- Protects a servo motor's winding leads where they cross a cast aluminium web.
- The opening is a curved slot 3 mm wide, on a radius of 20.8 mm about the shaft axis. Its centreline spans 40° and its ends are round. The web is 6.5 mm thick.
- Three phase leads of 1.6 mm lie side by side at one end of the slot, 5° apart; two thermistor leads of 1.1 mm lie at the other end.
- Room on the winding side: between diameters 36.4 and 48 mm, 3 mm high. On the other side: between 37 and 45.4 mm, 2 mm high.
- It goes in from the winding side before the leads are threaded, and must stay put while they are drawn through.
- Up to 700 V on the leads; air inside the motor well above 100 °C; constant vibration.
- 8,000 a year.

The leads need a soft edge that survives heat, in a slot only 3 mm wide. Silicone stands the temperature and is flexible enough for a one-piece snap-in part, injection-moulded and parted under its rim.

The body is 0.05 mm oversize all round, so it sits tight. Its wall is about 0.6 mm, which leaves a way 1.9 mm wide at the narrow end for the 1.6 mm leads. The way opens by 0.5° a side toward the rim, to release the core. The inner edge of the rim is rounded where the leads enter.

A rim 0.8 mm thick overlaps the slot by 0.7 mm on the winding side. On the far side a barb 0.35 mm high, tapering over 1.2 mm, catches behind the web. It is small enough to strip from the mould and to push through by hand, and the rim takes the pull as the leads are drawn rearward.

The model, in build123d:

```python
"""Web grommet."""

import math
from build123d import *

HOUSING_END = 140  # along the shaft, where the casting with the web meets the motor's housing
SPIGOT_L = 4.5
WEB_Z = 142
LEAD_SLOT_R, LEAD_SLOT_W, LEAD_SLOT_ARC = 20.8, 3, 40
GROMMET_RIM, GROMMET_RIM_T, GROMMET_TIGHT, BARB_L = 0.7, 0.8, 0.05, 1.2
WEB_GROMMET = (0.6, 0.35)
REAR_SPIGOT_Z = HOUSING_END - SPIGOT_L


def lead_slot(inset=0.0):
    with BuildSketch() as slot:
        SlotArc(CenterArc((0, 0), LEAD_SLOT_R, 90 - LEAD_SLOT_ARC / 2, LEAD_SLOT_ARC, mode=Mode.PRIVATE), LEAD_SLOT_W - 2 * inset)
    return slot.sketch


def grommet(opening, grip, wall, barb):
    """Lines an opening, given as its outline at any inset. The rim's underside lies on z = 0, and the barb catches grip under it."""
    with BuildPart() as bush:
        extrude(opening(-GROMMET_RIM), amount=GROMMET_RIM_T)
        extrude(opening(-GROMMET_TIGHT), amount=-grip)
        with BuildSketch(Plane.XY.offset(-grip)):
            add(opening(-barb))
        extrude(amount=-BARB_L, taper=math.degrees(math.atan(barb / BARB_L)))
        with BuildSketch(Plane.XY.offset(-grip - BARB_L)):
            add(opening(wall - GROMMET_TIGHT))
        extrude(amount=BARB_L + grip + GROMMET_RIM_T, taper=-0.5, mode=Mode.SUBTRACT)
        fillet(bush.faces().sort_by(Axis.Z)[-1].inner_wires()[0].edges(), GROMMET_RIM_T / 2)
    return bush.part


result = grommet(lead_slot, WEB_Z - REAR_SPIGOT_Z, *WEB_GROMMET)
```
